We need the floor of the robot's engine bay, 20 a year. It carries about 105 kg of engine and pumps, overhung behind the chassis, on rough ground and trailer ramps.

Datum: the floor's underside below the crankshaft, x rearward, y across, z up; the ground is 160 mm below.

- The chassis tub's end leans along the line from (x −155, z 0) to (−525, 490) and stops at z 332. The tray is welded to it, and must close the bay along the whole line.
- Bay side walls, welded on, stand 680.5 mm apart. The tub is 520 mm wide.
- Two ties, 25.4 mm square tubes with 4 mm walls, run from side wall to side wall and are welded to the leaning wall's bay face, centred at z 69 and 370. They carry the overhang to the tub.
- Four engine mounts take M10 bolts at x ±120, y −150 and 90.
- Hoses pass the leaning end within y ±220, between z 80 and 340. A hose clamp sits above them on two M4 screws at y −255 and −118, z 427.
- A rear sensor needs a vertical face at x 238, M4 screws at y ±45, z 98, and a 20 mm cable hole between them.
- The sump plug is above the datum. Rain and spills must drain.

One sheet can be leaning wall, floor and rear wall together, so the load runs from the mounts to the tub without a seam across the floor. I use 4.76 mm S235, laser-cut and folded three times with 6 mm inside radii. The side walls close its edges and make a stiff box of it.

Behind the engine the floor climbs 48 mm before it turns upright, which gives room when the machine drives up a ramp. The hose window is 450 × 340 mm with 30 mm corners. It leaves 92 mm of wall above the lower fold, which seats the lower tie 6 mm from the window's edge; the upper tie lies as close above. The bay's side walls stand 80 mm outside the tub's, and the sheet alone is too limber to carry the overhang across that step, so the tray must not bear the engine before both ties are welded in.

The mount bolts pass 11 mm holes. A 50 mm hole under the engine drains the bay and lets a spanner reach the sump plug. The M4 screws are tapped straight into the sheet: 4.76 mm holds more than six threads, enough for a clamp and a light sensor.

The part in OpenSCAD (millimetres):

```openscad
// Engine tray, drawn in the robot's coordinates: the brief's datum is at x 1040, y 0, z 160.

$fn = 96;

SIDES = [-1, 1];  // near, far
T2 = 1.9;
T5 = 4.76;
BEND = 6;  // inside radius on the brake
CLEAR_10 = 11;
CABLE_HOLE = 20;
BAY_HALF = 345;
BAY_IN = BAY_HALF - T5;
HOOD_X = 1280;
TRAY = [[515, 650], [885, 160], [1200, 160], [HOOD_X - T2, 208], [HOOD_X - T2, 345]];
TRAY_WINDOW = [-125, 215];
COMB_AT = -228;
COMB_SCREWS = [-255, -118];
ENGINE = [1040, 0, 400];
ENGINE_FEET = [for (s = SIDES, y = [-150, 90]) [s * 120, y]];
LIDAR_Z = 258;
LIDAR = [70, 64, 35];  // long between the ears, wide, high
CASE_EAR = 10;
BEND_STEPS = 16;

function heading(path, i) = atan2(path[i + 1].y - path[i].y, path[i + 1].x - path[i].x);
function left(path, i) = [-sin(heading(path, i)), cos(heading(path, i))];

// The centre of the bend at corner i, for an outside radius.
function bend_centre(path, i, outside) =
    let (a = left(path, i - 1), b = left(path, i))
    path[i] + (a + b) * outside / (1 + a * b);

// Point k of the arc around the bend at corner i.
function bend_point(path, i, k, radius, outside) =
    let (a = heading(path, i - 1), b = heading(path, i),
         t = a + (b - a) * k / BEND_STEPS - 90)
    bend_centre(path, i, outside) + radius * [cos(t), sin(t)];

// The section of a bent sheet that lies to the left of path, which turns left at each corner.
module folded(path, thick, inside) {
    last = len(path) - 1;
    outside = inside + thick;
    polygon([
        path[0],
        for (i = [1 : last - 1], k = [0 : BEND_STEPS])
            bend_point(path, i, k, outside, outside),
        path[last],
        path[last] + thick * left(path, last - 1),
        for (i = [last - 1 : -1 : 1], k = [BEND_STEPS : -1 : 0])
            bend_point(path, i, k, inside, outside),
        path[0] + thick * left(path, 0)
    ]);
}

// A rectangle between two x and two y.
module panel(xs, ys, radius) {
    offset(r = radius) offset(delta = -radius)
        translate([xs[0], ys[0]])
            square([xs[1] - xs[0], ys[1] - ys[0]]);
}

module holes(points, d, reach) {
    for (p = points)
        translate(p) cylinder(d = d, h = 2 * reach, center = true);
}

// The plane in the middle of the run from a to b of a side view: x across the machine, z to the right of the run.
module facet(a, b) {
    middle = (a + b) / 2;
    translate([middle.x, 0, middle.y])
        rotate([0, atan2(b.y - a.y, a.x - b.x), 0])
            rotate([0, 0, 90])
                children();
}

function ears(case, middle = [0, 0]) =
    [for (s = SIDES) [middle.x + s * (case[0] / 2 + CASE_EAR), middle.y]];

difference() {
    rotate([90, 0, 0])
        linear_extrude(height = 2 * BAY_IN, center = true)
            folded(TRAY, T5, BEND);

    facet(TRAY[0], TRAY[1]) {
        linear_extrude(height = 16, center = true)
            panel([-225, 225], TRAY_WINDOW, 30);  // hoses to the tub
        holes([for (y = COMB_SCREWS) [y, COMB_AT]], 4, 8);
    }

    translate([ENGINE.x, 0, TRAY[1].y]) {
        holes([[0, 0]], 50, 8);  // drains the bay, and reaches the sump plug
        holes(ENGINE_FEET, CLEAR_10, 8);
    }

    translate([HOOD_X, 0, 0]) rotate([90, 0, 90]) {
        holes(ears(LIDAR, [0, LIDAR_Z]), 4, 10);
        holes([[0, LIDAR_Z]], CABLE_HOLE, 10);
    }
}
```
